- Holds an emergency stop station at the side of a low rail cart, below the deck's edge.
- Datum: the button's axis, on the plane of the station's back.
- The station is 68 × 68 mm. It is held from inside by two M4 × 10 screws at (−27, −20) and (27, 20), through a 2.5 mm wall.
- The only structure to hang from is the deck's underside, a 19 mm steel plate, 156 mm above the axis.
- Someone may hit the button in haste, by hand or boot: allow 1 kN along its axis.
- People reach round the station, so no sharp edges. Dusty steel works.
- 60 a year.

A kick on the button bends the bracket at the deck: 1 kN × 156 mm = 156 N m. A flat plate 90 mm wide and 12.7 mm thick sees 64 MPa there. Sheet of 4 mm would see 650 MPa and stay bent.

So it is one piece of S355 plate, laser cut, with its square top edge welded to the deck. It is 201 mm high and reaches 45 mm below the button's axis. The 90 mm width leaves 11 mm of plate round the station on both sides and below.

The thickness also lets the M4 holes be tapped straight into the plate; 7.5 mm of each screw engages, with no nuts behind. The lower corners have 10 mm radii, and the plate is tumbled before welding to take off the cut edges.

The model, in OpenSCAD:

```openscad
// Stop bracket. The button's axis is x = y = 0, with y up; the plate's back lies on z = 0, and the station's back bears on z = THIN.

$fn = 96;

THIN = 12.7;
MEDIUM = 19.05;
DECK_Z = 450;
UNDER = DECK_Z - MEDIUM;
SHELF_EAR = 10;
STATION_SCREWS = [[-27, -20], [27, 20]];
STATION_Z = 275;
BRACKET_W = 90;
BRACKET_Z = 230;
eps = 0.01;


// The plate's face, with its lower corners rounded.
module outline() {
    bottom = BRACKET_Z - STATION_Z;
    top = UNDER - STATION_Z;
    hull() {
        for (side = [-1, 1])
            translate([side * (BRACKET_W / 2 - SHELF_EAR), bottom + SHELF_EAR])
                circle(r = SHELF_EAR);
        translate([-BRACKET_W / 2, bottom + SHELF_EAR])
            square([BRACKET_W, top - bottom - SHELF_EAR]);
    }
}


// Through holes along z.
module holes(places, d) {
    for (p = places)
        translate([p[0], p[1], -eps])
            cylinder(d = d, h = THIN + 2 * eps);
}


difference() {
    linear_extrude(height = THIN) outline();
    holes(STATION_SCREWS, 4);
}
```
